- One sheet of a servo motor's stator stack, 80 mm long. 64,000 sheets are needed a year.
- Datum: the axis.
- Housing: aluminium, bore 58 H6. It must grip the stack by friction against 3.3 N m even with the winding at 155 °C, when it outgrows the stack by 0.065 mm.
- Rotor: 31.2 mm across, six magnet poles, up to 0.15 mm off centre.
- Winding: nine coils of 45 turns, wire 0.56 mm. Each coil spans one pole, and each coil side has a slot to itself, lined with 0.2 mm paper.
- The field alternates at 200 Hz at rated speed.
- The sheets must line up when stacked and be joined into one block. A fixture must hold the block at a known angle when it goes into the warm housing.

64,000 sheets a year call for a progressive die, in M400-50A 0.5 mm thick.

Nine coils have 18 sides, hence 18 slots. The teeth are parallel, 2.9 mm wide, so the flux density stays even along them. Each slot has about 34 mm², ample for 45 wires and paper. Its 1.8 mm mouth lets the wires in.

The bore is 32 mm, which leaves a gap of 0.4 mm and still 0.25 at the rotor's worst offset. The outside is 58.1: 0.1 mm of interference, more than the 0.065 lost to heat. It must hold within 0.05 mm over the whole stack, so the sheets are blanked oversize and the welded stack is ground outside, on a mandrel in its bore.

Six notches of 1 mm radius take the weld seams. They lie behind teeth, where there is most iron. A 3.2 mm keyway lines up the sheets and clocks the stack in the fixture.

The model, in CadQuery:

```python
"""Stator lamination."""

import math
import cadquery as cq

FRONT_BORE = 58
SHEET = 0.5
STATOR_BORE, SLOTS, TOOTH_W, SLOT_MOUTH = 32, 18, 2.9, 1.8
SHRINK = 0.1  # 0.08 to 0.15 on the ground stack; the housing outgrows the stack by 0.065 with the winding at 155 C
SLOT_IN, SLOT_OUT, SLOT_R = 16.8, 24.6, 0.6
SLOT_PITCH = 360 / SLOTS
SEAMS, SEAM_R = 6, 1
KEYWAY_FLOOR, KEYWAY_W, KEYWAY_R = 27.5, 3.2, 0.4


def slot_half_width(r):
    half = math.radians(SLOT_PITCH / 2)
    return r * math.tan(half) - TOOTH_W / 2 / math.cos(half)


def slot_cutter():
    """One slot along X between parallel-sided teeth."""
    narrow, wide = slot_half_width(SLOT_IN), slot_half_width(SLOT_OUT)
    return (
        cq.Workplane("XY")
        .polyline([(SLOT_IN, -narrow), (SLOT_OUT, -wide), (SLOT_OUT, wide), (SLOT_IN, narrow)])
        .close()
        .extrude(SHEET)
        .edges("|Z and >X")
        .fillet(SLOT_R)
    )


slot = slot_cutter().val()
slots = (
    cq.Workplane("XY")
    .polarArray(0, SLOT_PITCH / 2, 360, SLOTS)
    .eachpoint(lambda loc: slot.moved(loc), True)
)

# keyway for stacking, and for the fixture that lowers the stator into the housing
keyway = (
    cq.Workplane("XY")
    .box(KEYWAY_W, KEYWAY_W, SHEET, centered=(True, True, False))
    .edges("|Z")
    .fillet(KEYWAY_R)
    .translate((KEYWAY_FLOOR + KEYWAY_W / 2, 0, 0))
)

lamination = (
    cq.Workplane("XY")
    .circle((FRONT_BORE + SHRINK) / 2)
    .circle(STATOR_BORE / 2)
    .extrude(SHEET)
    .cut(slots)
    .polarArray(STATOR_BORE / 2, SLOT_PITCH / 2, 360, SLOTS)
    .rect(2, SLOT_MOUTH)
    .cutBlind(SHEET)
    .polarArray(FRONT_BORE / 2, SLOT_PITCH, 360, SEAMS)  # the stack's laser welds lie in these notches
    .circle(SEAM_R)
    .cutBlind(SHEET)
    .cut(keyway)
)

result = lamination
```
